Spray tank for a farm drone: 10 L plus air, with at most 0.3 L left at 15 degrees of tilt. Datum: floor under the aircraft's centre; x left, y aft, z up, in mm.

| Neighbour | M5 screws | Place |
|---|---|---|
| Battery tray, 171 wide, on top | x ±66, y ±75 | z 252 |
| Two support shelves, from below | x ±121, y ±58 | z 195 |
| Pump, 10 degree slope | 60 x 62 apart | x -5, y 148, z 138 |
| Radar, facing forward | 68 x 36 apart | y -106, z 158 |

The 50 mm filler is on top at y 200. The 16 mm outlet is underneath at x 35, y -12.

Keep within x ±155, y -185 to 275 and z 75 to 290. A landing at 4 g loads it with its liquid, a 4.2 kg battery and about 1.3 kg of tray, pump, radars and fittings. Pesticides, sun, daily rinsing; 500 a year.

A closed, chemical-proof hollow at 500 a year suits rotational moulding in HDPE: the tools are cheap and there is no seam to leak. The wall is 3 mm, with rounded edges so that the powder flows and rinsing reaches everywhere.

The body is about 276 x 410 x 179 mm. The battery lies in a 16 mm deep trough between two shoulders, which hold the air over a full load. A niche in front takes the radar, a step under the tail the pump, and two side ledges rest on the shelves.

From a small flat round the outlet, the floor rises at 10 degrees forward and to the right, and at 15 degrees aft and to the left. What stays behind at 15 degrees of tilt must still be measured.

Sixteen blind bosses take M5 inserts, so no screw pierces the wall. The tank itself weighs about 1.1 kg. At 4 g, it and all that it carries put (10 + 4.2 + 1.3 + 1.1) x 9.81 x 4 = 651 N on the four inserts that rest on the shelves. Their common centre lies about 26 mm aft, so each rear insert takes 651 / 4 x (1 + 26 / 58) = 236 N. Only filler and outlet are drilled through.

The model, in build123d:

```python
"""Tank."""

from functools import cache
from math import cos, hypot, radians, sin, tan
from build123d import *

ARM_Z = 434                       # arm axis above the floor
DOWN = (Align.CENTER, Align.CENTER, Align.MAX)
RAIL_X = 137
LEG_LEAN = 7
TIE_AT = 46
BRACE_AT = 255
(TIE_X, TIE_Z), (BRACE_X, BRACE_Z) = [(RAIL_X + down * sin(radians(LEG_LEAN)), ARM_Z - down * cos(radians(LEG_LEAN))) for down in (TIE_AT, BRACE_AT)]
SHELF_T = 3
SEAT_H = 10
TANK_TOP, TANK_DECK, TANK_FLOOR, TANK_SEAM, TANK_WALL, TANK_ROUND, POCKET_RIM, TANK_DRAFT = 268, 252, 89, 215, 3, 9, 6, 2
TANK_PLAN = ((-80, -165), (80, -165), (138, -97), (138, 150), (70, 245), (-70, 245))
TANK_SLOPES = ((215, 32), (166, 40), (166, 40), (172, 36), (192, 44))   # for each side: the height at which it turns in, and how far
TROUGH_HALF, TROUGH_END, TROUGH_MOUTH, TROUGH_FLARE, TROUGH_DRAFT, POCKET_ROUND_IN = 92, 138, -85, 60, 10, 4
GRIP_HALF, GRIP_Y, GRIP_DEPTH = 36, -80, 15   # a hollow for the hand, under the battery's handle
NICHE_HALF, NICHE_Y, NICHE_TOP, LEDGE_X, LEDGE_HALF = 56, -106, 205, 108, 82
NUT_D = 8
NUT_L = 11
NUT_FLANGE = 1
LEDGE_Z = BRACE_Z + SEAT_H + SHELF_T + NUT_FLANGE
LEDGE_NUTS, TRAY_NUTS = (242, 116), (132, 150)
FILLER_Y = 200
FILLER_D = 50
OUTLET_AT = (35, -12)
OUTLET_D = 16
SUMP_HALF, FLOOR_RISES = 22, (((0, -1), 10), ((0, 1), 15), ((-1, 0), 10), ((1, 0), 15))
PUMP_STEP_Y, PUMP_STEP_Z, PUMP_STEP_LEAN, PUMP_STEP_RISE = 106, 138, 40, 10          # the pump hangs in a step under the tail, which drains forward
PUMP_AT = (-5, 148)
PUMP_NUTS = (60, 62)
RADAR_Z = 151
RADAR_NUTS = (68, 36)
RADAR_NUT_Z = 7


def outline(points, radius=0, plane=Plane.XY):
    """A polygon with rounded corners."""
    with BuildSketch() as sketch:
        with BuildLine():
            Polyline(*points, close=True)
        make_face()
        if radius:
            fillet(sketch.vertices(), radius)
    face = sketch.face()
    return plane * (face if face.normal_at().Z > 0 else -face)


def both_sides(points):
    return [*points, *[(-x, y) for x, y in reversed(points)]]


def grid(size, centre=(0, 0)):
    return [(centre[0] + i * size[0] / 2, centre[1] + j * size[1] / 2) for j in (-1, 1) for i in (-1, 1)]


def swung(x, y, angle):
    return x * cos(radians(angle)) - y * sin(radians(angle)), x * sin(radians(angle)) + y * cos(radians(angle))


def bore(at, along, d, depth):
    """A drilled hole's room, from a point along a direction."""
    return Solid.make_cylinder(d / 2, depth, Plane(origin=at, z_dir=along))


def faceted(facets, radius, inset):
    """The convex body behind facets (point, outward normal), moved in by inset, with its edges rounded."""
    with BuildPart() as part:
        Box(900, 900, 900)
        for at, normal in facets:
            split(bisect_by=Plane(origin=at, z_dir=normal).offset(-radius), keep=Keep.BOTTOM)
        offset(amount=radius - inset, kind=Kind.ARC)
    return part.part


def leaning(x, y, angle):
    """A wall's normal, tipped up by angle."""
    return Vector(x, y, hypot(x, y) * tan(radians(angle))).normalized()


def tank_facets():
    facets = [((0, 0, TANK_TOP), (0, 0, 1)), ((0, 0, TANK_FLOOR), (0, 0, -1))]
    facets += [((OUTLET_AT[0] + x * SUMP_HALF, OUTLET_AT[1] + y * SUMP_HALF, TANK_FLOOR), leaning(x, y, rise - 90)) for (x, y), rise in FLOOR_RISES]
    for (x, y), (x1, y1), (knee, slope) in zip(TANK_PLAN, TANK_PLAN[1:], TANK_SLOPES):
        for side in ((1,) if y == y1 else (1, -1)):
            out = side * (y1 - y), x - x1
            facets += [((side * x, y, TANK_SEAM), leaning(*out, TANK_DRAFT)), ((side * x, y, knee), leaning(*out, -slope))]
            if knee < TANK_SEAM - 15:
                facets.append(((side * x, y, TANK_SEAM), leaning(*out, -TANK_DRAFT)))
    return facets


def tank_pockets():
    """The radar's niche, the pump's step and the two ledges, open downward, and the hollow in the deck."""
    grip = [((0, 0, TANK_DECK - GRIP_DEPTH), (0, 0, -1)), ((0, GRIP_Y, TANK_DECK), leaning(0, 1, -30)), *[((s * GRIP_HALF, 0, TANK_DECK), leaning(s, 0, -30)) for s in (-1, 1)]]
    niche = [((0, 0, NICHE_TOP), (0, 0, 1)), ((0, NICHE_Y, RADAR_Z), leaning(0, 1, TANK_DRAFT)), *[((s * NICHE_HALF, 0, RADAR_Z), leaning(s, 0, TANK_DRAFT)) for s in (-1, 1)]]
    ledges = [[((0, 0, LEDGE_Z), (0, 0, 1)), ((side * LEDGE_X, 0, LEDGE_Z), leaning(-side, 0, 2 * TANK_DRAFT)), *[((0, s * LEDGE_HALF, LEDGE_Z), leaning(0, s, 2 * TANK_DRAFT)) for s in (-1, 1)]] for side in (-1, 1)]
    step = [(PUMP_SEAT.position, Plane(PUMP_SEAT).z_dir), ((0, PUMP_STEP_Y, PUMP_STEP_Z), leaning(0, -1, PUMP_STEP_LEAN))]
    return [niche, grip, step, *ledges]


def tank_trough(wall):
    """The battery's trough, which opens out toward the nose."""
    flare = Vector(swung(0, -120, TROUGH_FLARE)) + (TROUGH_HALF, TROUGH_MOUTH)
    with BuildPart() as part:
        with BuildSketch(Plane.XY.offset(TANK_DECK - wall)):
            add(outline(both_sides([(flare.X, 2 * flare.Y), (flare.X, flare.Y), (TROUGH_HALF, TROUGH_MOUTH), (TROUGH_HALF, TROUGH_END)]), 16))
            offset(amount=wall * tan(radians(45 - TROUGH_DRAFT / 2)))
        extrude(amount=TANK_TOP - TANK_DECK + 10, taper=-TROUGH_DRAFT)
        fillet(part.edges().group_by(Axis.Z)[0], POCKET_ROUND_IN + wall)
    return part.part


@cache
def tank_body(wall):
    with BuildPart() as part:
        add(faceted(tank_facets(), TANK_ROUND, wall))
        for hollows in ([tank_trough(wall)], [faceted(pocket, POCKET_ROUND_IN, -wall) for pocket in tank_pockets()]):
            add(hollows, mode=Mode.SUBTRACT)
            fillet(part.edges(Select.NEW), POCKET_RIM - wall)
        with Locations(*NUT_SEATS):
            add(insert_boss(wall), mode=Mode.SUBTRACT)
    return part.part


def insert_boss(wall):
    """The blind hole that a core pin leaves for an insert; with a wall, the boss that closes round it."""
    with BuildPart() as part:
        Cylinder(NUT_D / 2 + wall, NUT_L + 1.5 + wall, align=DOWN)
        fillet(part.edges().group_by(Axis.Z)[0], 1 + wall)
    return part.part


RADAR = Location(Plane((0, NICHE_Y, RADAR_Z), x_dir=(1, 0, 0), z_dir=-leaning(0, 1, TANK_DRAFT)))   # on the niche's wall: y up, z forward
PUMP_SEAT = Pos(*PUMP_AT, PUMP_STEP_Z) * Rot(PUMP_STEP_RISE, 0, 0)   # on the step's roof
RADAR_HOLES = grid(RADAR_NUTS, (0, RADAR_NUT_Z))
NUT_SEATS = [*[Pos(x, y, TANK_DECK) for x, y in grid(TRAY_NUTS)], *[Pos(x, y, LEDGE_Z) * Rot(180, 0, 0) for x, y in grid(LEDGE_NUTS)],
             *[PUMP_SEAT * Pos(x, y) * Rot(180, 0, 0) for x, y in grid(PUMP_NUTS)], *[RADAR * Pos(x, y) for x, y in RADAR_HOLES]]
TANK_HOLES = [(Pos(0, FILLER_Y, TANK_TOP), FILLER_D), (Pos(*OUTLET_AT, TANK_FLOOR) * Rot(180, 0, 0), OUTLET_D)]

with BuildPart() as part:
    add(tank_body(0))
    add(tank_body(TANK_WALL), mode=Mode.SUBTRACT)
    add([bore(seat.position, -Plane(seat).z_dir, d, TANK_WALL + 1) for seat, d in TANK_HOLES], mode=Mode.SUBTRACT)

result = part.part
```
